A polished stainless tube runs round the edge of a plywood table as its rim. Small brackets hold it to the board from below.

- The tube is 28 mm in diameter. Measure everything from its axis.
- The board is 18 mm thick. Its underside lies 5.5 mm below the axis and its edge 14 mm inward.
- A pilot hole for a 4.8 × 19 mm tapping screw is 39 mm inward.
- Someone leaning on the rim right at a bracket puts 200 N down on the tube.
- Nothing may show or catch from above.
- The joint with the tube is permanent; the board must come off.
- Eight per table, 480 a year.

Leaning on the rim bends the bracket most at the screw hole: 200 N × 39 mm = 7.8 N·m. A strip 25 mm wide and 4 mm thick, less its 6.6 mm hole, sees about 160 MPa there, below the 210 MPa or so at which 304 yields. At 3 mm it would see over 280 MPa and stay bent.

It is stainless so that it can be welded to the tube and polished with it. Laser cutting gives outline and hole in one step.

The tab lies flat under the board, and its square end meets the tube's curve at the upper edge. Below that the tube falls away by 2.6 mm, which leaves a natural groove for the weld. The wide hole takes up error in the bent rim. With 4 mm of tab, the screw enters the board by 15 of its 18 mm.

CAD program (CadQuery, mm):

```python
"""Rim tab. Its origin is the middle of the upper edge that meets the tube, 12.9 inward of the tube's axis and 5.5 below it; x runs inward, z up."""

import cadquery as cq

TAB_L, TAB_W, TAB_T, TAB_HOLE = 40, 25, 4, 26

result = (
    cq.Workplane("XY")
    .box(TAB_L, TAB_W, TAB_T, centered=(False, True, False))
    .translate((0, 0, -TAB_T))
    .edges("|Z and >X")
    .fillet(4)
    .cut(cq.Workplane("XY", origin=(TAB_HOLE, 0, -TAB_T)).circle(6.6 / 2).extrude(TAB_T))
)
```
